A cap is needed over the encoder at the back of a servo motor that gets splashed with coolant (IP65). It also carries the feedback socket. Sizes in mm, z rearward from the motor's mounting face, angles from the x axis.

- Rear shield: flat joint face at z = 191, 114 across, with an O-ring groove of 105 inside diameter. Inside it a 101 bore goes down to a floor at z = 188.5, with four M4 threads, 8.6 deep, at radius 44.5 and 33°, 123°, 213°, 303°.
- Encoder and its board: 58 across, reaching z = 227; leads run round them.
- Encoder's torque arm: a flat plate on the shield, z = 188.5 to 189.1, whose corners reach 42 from the axis at 20°, 136°, 200° and 316°; the heads of its two screws, at radius 35 and 168° and 348°, reach z = 192.
- Socket: flange 22 square on a gasket, facing outward at 78°, centred at z = 205.5; four M2.5 screws on a 16 square; a 7.5 bush passes inward.
- Room: a 130 square about the axis, to z = 260
- Quantity: 5,000 a year

The cover is a thin cup with details on its side, so it is die-cast in A380 with 2.8 mm walls and drafted to draw off rearward. Only the mouth, the socket's pad and the holes are machined.

The O-ring seals on the flat face, so nothing else may touch first. The spigot is 0.1 mm under the 101 mm bore, and it and the screw tubes stop 0.3 mm above the shield's floor.

The four screws lie inside the O-ring and lead into the dry space. They run in full-length tubes to seats at z = 230, where M4 × 50 screws take copper sealing washers. Pins core both ends of each tube, which shortens the drilling. Outside, a flute follows each tube.

The socket sits on a pad milled flat 51.5 mm from the axis. Ribs behind it give the M2.5 threads enough metal to stay blind.

CAD program (build123d, mm):

```python
"""Encoder cover."""

from functools import cache
from math import asin, cos, degrees, radians, sin, tan
from build123d import *

STOCK = 0.5
DRAFT, CORE_DRAFT = 1.5, 3
LEAD_IN = 0.5
COVER_PLAY = 0.1
TAP_DRILL = {2.5: 2.05, 3: 2.5, 4: 3.3, 5: 4.2, 6: 5}
PITCH = {2.5: 0.45, 3: 0.5, 4: 0.7, 5: 0.8, 6: 1}
CLEARANCE = {2.5: 2.9, 3: 3.4, 4: 4.5, 5: 5.5}
DRILL_POINT = 140
FLANGE = 115
NECK_END = 186
SEAM_Z = 191
SHIELD_COLLAR_D = 114
REGISTER_D, DECK_Z = 101, 188.5  # the bore that centres the cover, and its floor
COVER_RIM_END, COVER_END = 193.5, 235
COVER_MOUTH = DECK_Z + 0.3  # spigot and screw tubes stop short, so that the cover seats on its sealing face alone
COVER_D, COVER_END_D, COVER_WALL = 101.5, 98, 2.8
COVER_SCREW_R, COVER_ANGLE = 44.5, 33
COVER_SEAT_Z, COVER_SEAT_D, TUBE_D = 230, 9.6, 10.8
TUBE_PIN_D, TUBE_PIN_L = 4, 12
FLUTE_AT, FLUTE_D, FLUTE_Z = 57.5, 20.8, 196
LUG_AT, LUG_D, LUG_END = 54, 8, 197
SOCKET_ANGLE, SOCKET_Z = COVER_ANGLE + 45, 205.5
PAD_R, PAD_W, PAD_START = 51.5, 24, 194
SOCKET_PITCH = 16
SOCKET_THREAD, SOCKET_RIB_R, SOCKET_RIB_D = 3.6, 48, 5.5  # ribs behind the pad keep its holes blind
SOCKET_HOLE = 9
BASE = (Align.CENTER, Align.CENTER, Align.MIN)


def slope(angle):
    return tan(radians(angle))


def polar(radius, angle):
    return radius * cos(radians(angle)), radius * sin(radians(angle))


def grid(x, y):
    return [(x, y), (-x, y), (-x, -y), (x, -y)]


def outline(corners, plane=Plane.XY):
    """A closed outline; a third number rounds that corner."""
    with BuildSketch(plane) as sketch:
        Polygon(*[corner[:2] for corner in corners], align=None)
        for radius in sorted({corner[2] for corner in corners if len(corner) == 3}):
            places = [Vector(corner[:2]) for corner in corners if corner[2:] == (radius,)]
            fillet([v for v in sketch.vertices() if any((Vector(v) - place).length < 1e-6 for place in places)], radius)
    return sketch.sketch


def half_section(corners):
    """The section of a round piece, from (radius, z) corners."""
    return outline(corners, Plane.XZ)


def drafted(places, d, start, end, draft):
    """Round bosses or pins along Z, d across at start; they narrow toward end, or widen if the draft is negative."""
    with BuildPart() as pins:
        with Locations([Pos(x, y, start) if end > start else forward(x, y, start) for x, y in places]):
            Cone(d / 2, d / 2 - abs(end - start) * slope(draft), abs(end - start), align=BASE)
    return pins.part


def drill_depth(size, thread):
    return round(thread + 1.6 * PITCH[size], 1)


def drilled(d, depth):
    """The bottom corners of the half section of a blind hole that runs down from z = 0."""
    return [(d / 2, -depth), (0, -depth - d / 2 / slope(DRILL_POINT / 2))]


@cache
def tapped(size, thread):
    """A blind tapped hole that runs down from z = 0."""
    core = TAP_DRILL[size]
    with BuildPart() as hole:
        revolve(half_section([(0, 0), (size / 2, 0), (size / 2, -thread), (core / 2, -thread), *drilled(core, drill_depth(size, thread))]), Axis.Z)
    return hole.part


def forward(x, y, z):
    """A place whose Z points forward, toward the motor's mounting face."""
    return Pos(x, y, z) * Rot(180, 0, 0)


COVER_ANGLES = [COVER_ANGLE + 90 * k for k in range(4)]
COVER_HOLES = [polar(COVER_SCREW_R, angle) for angle in COVER_ANGLES]
SOCKET_HOLES = grid(SOCKET_PITCH / 2, SOCKET_PITCH / 2)
PAD_FACE = Rot(0, 0, SOCKET_ANGLE - 90) * Pos(0, PAD_R, SOCKET_Z) * Rot(-90, 0, 0)
COVER_SPIGOT = [((REGISTER_D - COVER_PLAY) / 2 - LEAD_IN, COVER_MOUTH), ((REGISTER_D - COVER_PLAY) / 2, COVER_MOUTH + LEAD_IN), ((REGISTER_D - COVER_PLAY) / 2, SEAM_Z)]


@cache
def cover_casting():
    face, mouth, rim, cup, cup_end = SEAM_Z - STOCK, COVER_MOUTH - STOCK, SHIELD_COLLAR_D / 2, COVER_D / 2, COVER_END_D / 2
    ring, wall = REGISTER_D / 2 + STOCK, COVER_WALL
    flutes = [polar(FLUTE_AT, angle) for angle in COVER_ANGLES]
    ribs = [polar(SOCKET_RIB_R, SOCKET_ANGLE + side * degrees(asin(SOCKET_PITCH / 2 / SOCKET_RIB_R))) for side in (1, -1)]
    with BuildPart() as room:
        revolve(half_section([(0, mouth), (cup - wall + 0.2, mouth), (cup_end - wall, COVER_END - wall, 1.5), (0, COVER_END - wall)]), Axis.Z)
        # the wall follows the flutes, the screw tubes, the seats of the heads and the ribs behind the pad
        for places, d, start in ((flutes, FLUTE_D + 2 * wall, mouth), (COVER_HOLES, TUBE_D - 2, mouth), (COVER_HOLES, COVER_SEAT_D + 2 * wall - 1, COVER_SEAT_Z - wall),
                                 (ribs, SOCKET_RIB_D, mouth)):
            add(drafted(places, d, start, COVER_END, -DRAFT), mode=Mode.SUBTRACT)
    with BuildPart() as casting:
        revolve(half_section([(0, mouth), (ring, mouth), (ring + 0.1, face), (rim, face), (rim - 0.1, COVER_RIM_END, 0.8), (cup, COVER_RIM_END, 1), (cup_end, COVER_END, 1.5), (0, COVER_END)]), Axis.Z)
        # four flutes, each with a screw tube along its middle and a lug on the rim
        add(drafted(flutes, FLUTE_D, FLUTE_Z, COVER_END, -DRAFT), mode=Mode.SUBTRACT)
        add(drafted(COVER_HOLES, TUBE_D, FLUTE_Z, COVER_SEAT_Z, DRAFT))
        add(drafted(COVER_HOLES, COVER_SEAT_D, COVER_SEAT_Z, COVER_END, -CORE_DRAFT), mode=Mode.SUBTRACT)
        add(drafted([polar(LUG_AT, angle) for angle in COVER_ANGLES], LUG_D, face, LUG_END, 2 * CORE_DRAFT))
        # pad for the feedback socket
        with BuildSketch(Plane.XY.offset(COVER_RIM_END)):
            with PolarLocations(PAD_R + 2 * STOCK - 5, 1, SOCKET_ANGLE):
                RectangleRounded(10, PAD_W + 1, 1.5)
        extrude(amount=SOCKET_Z + PAD_W / 2 - COVER_RIM_END, taper=DRAFT)
        add(room.part, mode=Mode.SUBTRACT)
        # cored leads at both ends of the screw tubes
        add([drafted(COVER_HOLES, TUBE_PIN_D, start, start + way * TUBE_PIN_L, DRAFT) for start, way in ((mouth, 1), (COVER_SEAT_Z, -1))], mode=Mode.SUBTRACT)
    return casting.part


with BuildPart() as cover:
    add(cover_casting())
    revolve(half_section([(0, NECK_END), (FLANGE, NECK_END), (FLANGE, SEAM_Z), *COVER_SPIGOT[::-1], (0, COVER_MOUTH)]), Axis.Z, mode=Mode.SUBTRACT)
    with Locations((0, 0, COVER_SEAT_Z)), Locations(COVER_HOLES):
        Hole(CLEARANCE[4] / 2, COVER_SEAT_Z - DECK_Z)
    with Locations(PAD_FACE):
        with Locations((0, SOCKET_Z - PAD_START - PAD_W)):
            Box(2 * PAD_W, 2 * PAD_W, 5, align=BASE, mode=Mode.SUBTRACT)
        Hole(SOCKET_HOLE / 2, 8)
        with Locations(SOCKET_HOLES):
            add(tapped(2.5, SOCKET_THREAD), mode=Mode.SUBTRACT)

result = cover.part
```
